Closes the open side of an oil-filled differential housing on a small robot's axle, and carries one of the bearings inside. Datum: the axle's centre, measured outward along the shaft.

- The housing's face is at 25 mm, with a 56 mm bore and M3 threads, 7 mm deep, 31 mm to either side of the shaft and 13 mm above and below it.
- The bearing is 15 x 24 x 5 mm, from 16 to 21 mm. Only its outer ring may touch the seat's floor. It takes up to about 800 N from the gears.
- A 10 mm shaft passes out through a 10 x 22 x 4 mm lip seal.
- An M5 ball stud or an oil plug screws in from outside, 21 mm from the shaft at its height.
- Plates above and below the housing leave 60 mm of height.
- No oil may leak; dust outside.
- Two a year.

Bearing, seal and housing bore must share one axis, so the cover centres itself by a spigot and not by its screws. It is milled from 6061-T6, with spigot, groove and bearing seat cut in one holding.

The spigot is 55.92 mm across and 9 mm long, which brings its end to 16 mm, where the bearing starts. The seat is 24 mm wide and 5 mm deep. Behind it, a 21 mm relief, 1 mm deep, keeps the floor off the inner ring. On the seat, 800 N / (24 × 5) is under 7 MPa.

A groove in the spigot takes an O-ring of 1.5 mm cord; 1.2 mm of depth squeezes it by 20 %. The lip seal has a 22 x 4 mm seat in the outer face.

The flange is 4 mm thick, so M3 x 10 screws reach 6 mm into their threads. At 58 mm high it clears each axle plate by 1 mm. The M5 hole runs through flange and spigot, long enough for the stud. It opens into the oil, so the stud goes in with medium thread locker, which also seals its thread, and the plug sits on a nylon washer.

CAD program (build123d, mm):

```python
"""Diff cover. z = 0 is the housing's face, 25 mm from the axle's centre, and z runs inward. The spigot stands on z = 0 and carries the crown wheel's bearing."""

from build123d import *

CLEAR = {2.5: 2.9, 3: 3.4, 4: 4.5, 5: 5.5, 6: 6.6, 8: 9}
LEAD_IN = 0.4
GROOVE_W = 2
GROOVE_DEPTH = 1.2
B6802 = (15, 24, 5, 17.9)
SEAT_RELIEF = (21, 1)  # under each 6802, so that only its outer ring meets the seat's floor
SEAL = (10, 22, 4)
CASE_HUB = 16
HOUSING_Y = (-29, 25)
HOUSING_BORE = 56
COVER_SCREWS = (31, 13)
COVER_T, COVER_L, COVER_H, COVER_R, SHAFT_WAY = 4, 72, 58, 12, 16
TIE_X = -21


def frame(origin, z, x=None):
    """A place at origin with its z and x along the given directions."""
    z = Vector(z).normalized()
    x = Vector(x) if x is not None else Vector(1, 0, 0) if abs(z.X) < 0.9 else Vector(0, 1, 0)
    return Location(Plane(origin, (x - z * x.dot(z)).normalized(), z))


def four(x, y):
    return [(i * x, j * y) for i in (-1, 1) for j in (-1, 1)]


def half_section(points):
    """The (r, z) points as a sketch to revolve about Z."""
    with BuildSketch(Plane.XZ) as section:
        Polygon(*points, align=None)
    return section.sketch


def rod(d, z0, z1, mode=Mode.ADD):
    with Locations((0, 0, (z0 + z1) / 2)):
        Cylinder(d / 2, abs(z1 - z0), mode=mode)


def holes(d, depth, *places, lead=0.0):
    """Holes that enter at each place and run along its -z, with a 90 degree lead-in or countersink."""
    with Locations(*places):
        rod(d, -depth, 0, Mode.SUBTRACT)
        if lead:
            Cone(d / 2, d / 2 + lead, lead, align=(Align.CENTER, Align.CENTER, Align.MAX), mode=Mode.SUBTRACT)


def o_ring_groove(d, z):
    """In a spigot for a bore of diameter d, centred on z."""
    r, w = d / 2, GROOVE_W / 2
    revolve(half_section([(r - GROOVE_DEPTH, z - w), (r, z - w), (r, z + w), (r - GROOVE_DEPTH, z + w)]), Axis.Z, mode=Mode.SUBTRACT)


SEAT_FLOOR = CASE_HUB + B6802[2]
COVER_SPIGOT, SPIGOT_D, COVER_GROOVE = HOUSING_Y[1] - CASE_HUB, HOUSING_BORE - 0.08, 3.5

with BuildPart() as cover:
    with BuildSketch():
        RectangleRounded(COVER_L, COVER_H, COVER_R)
    extrude(amount=-COVER_T)
    rod(SPIGOT_D, 0, COVER_SPIGOT)
    chamfer(cover.edges().sort_by(Axis.Z)[-1], LEAD_IN)
    o_ring_groove(HOUSING_BORE, COVER_GROOVE)
    holes(B6802[1], SEAT_FLOOR - CASE_HUB, Pos(0, 0, COVER_SPIGOT), lead=LEAD_IN)
    holes(*SEAT_RELIEF, Pos(0, 0, HOUSING_Y[1] - SEAT_FLOOR))
    holes(SHAFT_WAY, COVER_SPIGOT + COVER_T, Pos(0, 0, COVER_SPIGOT))
    holes(*SEAL[1:], frame((0, 0, -COVER_T), (0, 0, -1)), lead=LEAD_IN)
    holes(5, COVER_SPIGOT + COVER_T, Pos(TIE_X, 0, COVER_SPIGOT))
    holes(CLEAR[3], COVER_T, *[Pos(x, y, 0) for x, y in four(*COVER_SCREWS)])

result = cover.part
```
